Four of these hang a gearmotor's mounting plate under a steel deck, beside a large gear on a vertical spindle. Two of them also set the distance between the gears.

- Datum: the deck's underside. It has blind sockets 8 mm wide and 4 mm deep, at x, y from the spindle (-92, -25), (74, 125), (-92, 35) and (92, -25). This joint is permanent.
- The plate is 6 mm thick, with its upper face 71 mm below the deck. Its holes are 10 mm, reamed, at the first two places and 10.5 mm at the others.
- The plate comes off for service: M6 x 12 screws from below, each with a 1.5 mm spring washer.
- Load: up to 0.7 kN sideways at the plate, on one post.
- The gear's teeth sweep a radius of 77 mm round the spindle.
- 1,600 a year.

Sideways force at the far end makes this a cantilever. At 0.7 kN and 71 mm the root sees 50 N m. A 16 mm round bar has 402 mm³ of section modulus, so 124 MPa, which S235 carries. The plate ties the ends together, so the true figure is lower. The nearest post still clears the gear by 10 mm.

All four are turned alike. A 7.8 mm spigot, 3.5 mm long, finds the deck's socket for welding, with a 1 mm chamfer on the shoulder for the bead. That bead carries the root's 50 N m, so it must be a 3 mm fillet all round, not just a filled chamfer: 2.1 mm of throat gives 422 mm³ and 118 MPa, where the chamfer's 0.7 mm would give 353 MPa, beyond S235's yield. At the other end a 9.96 mm pilot fits the reamed holes and leaves room in the 10.5 mm ones, so two posts locate and the others don't fight them. The pilots are finished after welding, when their places are final.

The pilot is 5.5 mm long in a 6 mm plate, so the screw clamps the plate and not the pilot. The M6 thread is 14 mm deep, and the screw uses 10.

The model, in CadQuery:

```python
"""Post, as finished after welding, drawn upside down: z = 0 is the shoulder for the gearmotor's plate, and the deck's underside lies at z = -71."""

from math import radians, tan
import cadquery as cq

DECK_Z = 341
WELD_PLAY = 0.2  # of the spigot in the deck's socket
DRIVE_Z, DRIVE_T = 264, 6
POST_D, POST_TAP, POST_L = 16, 14, DECK_Z - DRIVE_Z - DRIVE_T
POST_PILOT = 10
POST_PILOT_L = 5.5
POST_PLAY = 0.04
POST_SPIGOT = 8
POST_SPIGOT_L = 3.5
PITCH = {3: 0.5, 4: 0.7, 6: 1, 8: 1.25}


def tapped(thread, depth):
    """The room of a tapped hole under z = 0; depth is the thread's, and the drill goes three pitches on."""
    d = thread - PITCH[thread]
    floor = depth + 3 * PITCH[thread]
    return (
        cq.Workplane("XZ")
        .polyline([
            (0, 0), (thread / 2, 0), (thread / 2, -depth), (d / 2, -depth),
            (d / 2, -floor), (0, -floor - d / 2 / tan(radians(59))),
        ])
        .close()
        .revolve(360, (0, 0, 0), (0, 1, 0))
    )


spigot, pilot = POST_SPIGOT - WELD_PLAY, POST_PILOT - POST_PLAY

post = cq.Workplane("XY").circle(POST_D / 2).extrude(-POST_L).edges("<Z").chamfer(1)
post = post.union(
    cq.Workplane("XY", origin=(0, 0, -POST_L))
    .circle(spigot / 2)
    .extrude(-POST_SPIGOT_L)
    .edges("<Z")
    .chamfer(0.5)
)
post = post.union(
    cq.Workplane("XY")
    .circle(pilot / 2)
    .extrude(POST_PILOT_L)
    .edges(">Z")
    .chamfer(0.5)
)
post = post.cut(tapped(6, POST_TAP).translate((0, 0, POST_PILOT_L)))

result = post
```
